Wiring box for the flat top, 70 x 46 mm, of a hydraulic valve. Origin: middle of the box's underside; x along the valve, z up; mm.

- Fixing: M3 threads at (30.5, -18.6) and (-30.5, 18.6).
- Earth: M4 thread at (0, -13), under a metal spacer 8 across and 4 long; O-ring 7.65 x 1.78 round it.
- Valve screws: 9 mm head seats at (-20.25, ±15.5) and (20.25, ±16.25), reached from above.
- Coil, at the -x end: two 6.7 mm stubs enter 2.5 mm at y ±4.5, z 6, then 4 mm sleeves with O-rings 3.8 x 1.9. A 1.6 mm pin runs on from each sleeve to x -21. The coil rises to z 11 outside.
- Conduit: G1/2 at both ends, along x.
- Board: 14 wide, underside at z 12; 2.9 mm tapping screws at (-5, 0) and (21, 0). Two contacts, 4 mm high, hang under it and take the coil's pins; their mouths are at x -25.
- Lid: 2 mm sponge gasket, 2.9 mm tapping screws at (±30.2, ±11.3).
- Limits: 50 mm valve pitch; z 54 with lid.
- Oil and coolant splash.
- 20,000 yearly.

The four valve screws decide the plan. The box is notched beside each of them over its full height, which leaves a wide middle bay and narrower ends. It is 45.2 mm wide, so neighbours at 50 mm pitch stay clear.

Each conduit port sits in a hexagon boss, 25 mm across flats, centred at z 27.5. Its underside at z 15 passes 4 mm above the coil.

Splash is kept out at three places. The lid posts stand 1.3 mm above the gasket's seat, so the 2 mm sponge is squeezed by 35% and no more. The coil's holes are 7 mm across and 5 mm deep and squeeze their rings by 21%. A recess under the earth boss holds the third ring. That boss is 3.5 mm high, so the 4 mm spacer stands proud and the earth lead is clamped on metal only.

PBT takes up little water and keeps its size. The box is injection-moulded with a slide at each end; walls of 2.7 mm at the floor thin with the draft. The ports are tapped afterwards.

CAD program (CadQuery, mm):

```python
"""Terminal box."""

import cadquery as cq
from math import cos, radians, sqrt, tan

DRAFT = 0.6
UP = (True, True, False)
SIDES = (-1, 1)
BODY_H = 46
TOP = BODY_H / 2
RECESS_DEEP = 1.35
BOX_SCREWS = [(s * 30.5, -s * 18.6) for s in SIDES]
EARTH = (0, -13)
EDGE = 0.5
PIN_X = 29
PIN_Y = 4.5
BOX_X, BOX_H, BAY_X, BAY_Y, NOTCH_Y, NOTCH_R, POST_X, POST_Y, CORNER_R = 34.7, 37.8, 14.3, 22.6, 10.1, 4.5, 25.3, 14.8, 1
WALL, FLOOR = 2.7, 2  # at the floor
LEAN = 0.4
FOOT_FROM, FOOT_H, FOOT_R, FOOT_CHAMFER, FOOT_HOLE = 26.3, 9, 3, 2, 3.6
BOSS_AF, BOSS_Z, BOSS_X, BOSS_EDGE = 25, 27.5, 50, 0.8
CONDUIT = 20.955
CONDUIT_DEEP = 14.5
CONDUIT_CORE = 19
PANEL_X, PANEL_L, PANEL_W, PANEL_DEEP, KEY_D, KEY_X, KEY_PLAY = 42, 6, 9.5, 0.3, 4, 35.6, 0.2
LID_SCREWS = [(a * 30.2, b * 11.3) for a in SIDES for b in SIDES]
PILOT_D, PILOT_DEEP, CORE_D = 2.4, 9, 4
CORED = [(LID_SCREWS, 28), ([(x, -y) for x, y in BOX_SCREWS], FOOT_H - FLOOR)]  # posts and plain feet are hollow from below
SOCKET_Z, SOCKET_D, SOCKET_DEEP, SOCKET_HOLE, SOCKET_WALL, SOCKET_TOP = PIN_X - TOP, 7, 5, 4.3, 6.5, 11.2  # seats for O-rings JIS P4
SOCKET_MOUTH, SOCKET_LEAD, DIVIDER_W, DIVIDER_L = 8.2, 1.3, 3, 4.5  # a rib parts the two contacts and lines them up with the pins
EARTH_BOSS_D, EARTH_BOSS_H, EARTH_HOLE, EARTH_SEAL_D = 15.5, 3.5, 8.5, 12.4  # recess for O-ring AS568-011
GASKET_GAP = 1.3
GASKET_Y = 9.2
LID_T = 1.2
LID_Z = BOX_H + GASKET_GAP
BOARD_Z = 12
BOARD_SCREWS = [(-5, 0), (21, 0)]
STUD_D = 6
CLIP_W = 4


def section(points):
    """The half section of a round piece about z, from (diameter, z) points."""
    return cq.Workplane("XZ").polyline([(d / 2, z) for d, z in points]).close()


def rounded(corners, z=0, inset=0):
    """The edges of a flat outline from counterclockwise (x, y, corner radius) points, moved inward by inset.

    Rounded corners are square ones.
    """
    points = [cq.Vector(x, y, z) for x, y, _ in corners]
    bends = []
    for i, (_, _, r) in enumerate(corners):
        before = (points[i] - points[i - 1]).normalized()
        after = (points[(i + 1) % len(points)] - points[i]).normalized()
        turn = before.cross(after).z  # negative at an inner corner
        inward = after - before
        p = points[i] + inward * (inset / turn)
        if r:
            r -= inset * turn
            bends.append((p - before * r, p + inward * (r - r / sqrt(2)), p + after * r))
        else:
            bends.append((p, p, p))
    edges = []
    for i, (start, middle, end) in enumerate(bends):
        if corners[i][2]:
            edges.append(cq.Edge.makeThreePointArc(start, middle, end))
        edges.append(cq.Edge.makeLine(end, bends[(i + 1) % len(bends)][0]))
    return edges


def drafted(corners, z, height, angle=DRAFT):
    """A prism on such an outline whose sides lean inward."""
    bottom = rounded(corners, z)
    top = rounded(corners, z + height, height * tan(radians(angle)))
    faces = [cq.Face.makeFromWires(cq.Wire.assembleEdges(edges)) for edges in (bottom, top)]
    for low, high in zip(bottom, top):
        if low.geomType() == "LINE":
            side = [low.startPoint(), low.endPoint(), high.endPoint(), high.startPoint()]
            faces.append(cq.Face.makeFromWires(cq.Wire.makePolygon(side, close=True)))
        else:
            faces.append(cq.Face.makeRuledSurface(low, high))
    return cq.Workplane(obj=cq.Solid.makeSolid(cq.Shell.makeShell(faces)))


def whole(quarter):
    """A quarter plan, mirrored both ways."""
    half = quarter + [(-x, y, r) for x, y, r in reversed(quarter)]
    return half + [(-x, -y, r) for x, y, r in half]


def box_plan(less):
    return whole([(BOX_X - less, POST_Y - less, CORNER_R), (POST_X + less, POST_Y - less, CORNER_R), (POST_X + less, NOTCH_Y - less, NOTCH_R - CORNER_R),
                  (BAY_X - less, NOTCH_Y - less, NOTCH_R), (BAY_X - less, BAY_Y - less, CORNER_R)])


def cross_plan(less, half_width):
    return whole([(BOX_X - less, half_width, CORNER_R), (BAY_X - less, half_width, NOTCH_R + less), (BAY_X - less, BAY_Y - less, CORNER_R)])


def cored(d, depth):
    """A moulded hole that narrows from its mouth at z = 0."""
    return section([(0, 0), (d, 0), (d - 2 * abs(depth) * tan(radians(DRAFT)), depth), (0, depth)]).revolve()


def placed(piece, places):
    """Copies of a piece at points or locations."""
    return cq.Workplane("XY").pushPoints(places).eachpoint(lambda loc: piece.val().moved(loc))


def conduit_boss():
    """The hexagon at the +x end of the box, with the sunk panel on its top."""
    root = BOX_X - LEAN
    length = BOSS_X - root
    end_af = BOSS_AF - 2 * length * tan(radians(DRAFT))
    boss = (
        cq.Workplane("YZ", origin=(root, 0, BOSS_Z))
        .polygon(6, BOSS_AF / cos(radians(30)))
        .workplane(offset=length)
        .polygon(6, end_af / cos(radians(30)))
        .loft()
    )
    boss = boss.edges().filter(lambda e: root + 1 < e.Center().x < BOSS_X - 1).fillet(CORNER_R)
    boss = boss.faces(">X").edges().chamfer(BOSS_EDGE / 2)
    panel = cq.Workplane("XY", origin=(PANEL_X, 0, BOSS_Z + BOSS_AF / 2)).box(PANEL_L, PANEL_W, 2 * PANEL_DEEP)
    return boss.cut(panel)


def box_room():
    return drafted(cross_plan(WALL, NOTCH_Y - WALL), FLOOR, LID_Z, -DRAFT).faces("<Z").edges().fillet(EDGE)


foot_x, foot_y = BOX_X - LEAN, POST_Y - CORNER_R
screw_foot = [(FOOT_FROM, -foot_y, 0), (FOOT_FROM, -BAY_Y, FOOT_R), (foot_x, -BAY_Y, FOOT_R), (foot_x, -foot_y, 0)]
plain_foot = [(FOOT_FROM, foot_y, 0), (foot_x, foot_y, 0), (foot_x, BAY_Y - FOOT_CHAMFER, 0), (foot_x - FOOT_CHAMFER, BAY_Y, 0), (FOOT_FROM, BAY_Y, 0)]
end = conduit_boss()
for foot in (screw_foot, plain_foot):
    end = end.union(drafted(foot, 0, FOOT_H))

socket = section([(0, 0), (SOCKET_MOUTH, 0), (SOCKET_D, SOCKET_LEAD), (SOCKET_D, SOCKET_DEEP), (SOCKET_HOLE, SOCKET_DEEP), (SOCKET_HOLE, SOCKET_WALL), (0, SOCKET_WALL)]).revolve()

box = drafted(box_plan(0), 0, LID_Z)
# the gasket's seat; the posts stand higher and limit its squeeze
seat = cq.Workplane("XY", origin=(0, 0, BOX_H))
box = box.cut(seat.box(2 * BOX_X, 2 * (GASKET_Y + 0.1), GASKET_GAP, centered=UP))
box = box.cut(seat.box(2 * (BAY_X + NOTCH_R + CORNER_R), 2 * BAY_Y, GASKET_GAP, centered=UP))
box = box.union(end).union(end.rotate((0, 0, 0), (0, 0, 1), 180))
# room for the lid's ends between the bosses
box = box.cut(cq.Workplane("XY", origin=(0, 0, LID_Z)).box(2 * BOX_X, BOSS_AF, LID_T, centered=UP))
# keys the lid
box = box.union(cq.Workplane("XY", origin=(KEY_X, 0, BOX_H)).circle(KEY_D / 2 - KEY_PLAY).extrude(GASKET_GAP + EDGE))
box = box.cut(box_room())

box = box.union(
    cq.Workplane("XY", origin=(-BOX_X + CORNER_R, 0, 0))
    .box(SOCKET_WALL - CORNER_R, 2 * NOTCH_Y - WALL, SOCKET_TOP, centered=(False, True, False))
)
gable = [(DIVIDER_W / 2 + LEAN / 4, 0), (DIVIDER_W / 2, SOCKET_Z), (EDGE, SOCKET_Z + CLIP_W)]
box = box.union(
    cq.Workplane("YZ", origin=(SOCKET_WALL - BOX_X, 0, 0))
    .polyline(gable + [(-y, z) for y, z in reversed(gable)])
    .close()
    .extrude(DIVIDER_L)
)
stud = section([(0, 0), (STUD_D + LEAN, 0), (STUD_D, BOARD_Z), (0, BOARD_Z)]).revolve()
box = box.union(placed(stud, BOARD_SCREWS))

earth = cq.Workplane("XY", origin=(*EARTH, 0))
box = box.union(earth.circle(EARTH_BOSS_D / 2).extrude(EARTH_BOSS_H))
box = box.cut(earth.circle(EARTH_SEAL_D / 2).extrude(RECESS_DEEP))
box = box.cut(earth.circle(EARTH_HOLE / 2).extrude(BODY_H))

box = box.cut(placed(cored(FOOT_HOLE, -FOOT_H), [(x, y, FOOT_H) for x, y in BOX_SCREWS]))
pilots = [(x, y, LID_Z) for x, y in LID_SCREWS] + [(x, y, BOARD_Z) for x, y in BOARD_SCREWS]
box = box.cut(placed(cored(PILOT_D, -PILOT_DEEP), pilots))
for places, deep in CORED:
    box = box.cut(placed(cored(CORE_D, deep), places))
box = box.cut(placed(socket, [cq.Location(cq.Vector(-BOX_X, s * PIN_Y, SOCKET_Z), cq.Vector(0, 1, 0), 90) for s in SIDES]))

conduit_end = BOSS_X - BOX_X + WALL
conduit = section([(0, 0), (CONDUIT, 0), (CONDUIT, CONDUIT_DEEP), (CONDUIT_CORE, CONDUIT_DEEP), (CONDUIT_CORE, conduit_end), (0, conduit_end)]).revolve()
box = box.cut(placed(conduit, [cq.Location(cq.Vector(s * BOSS_X, 0, BOSS_Z), cq.Vector(0, 1, 0), -s * 90) for s in SIDES]))

result = box
```
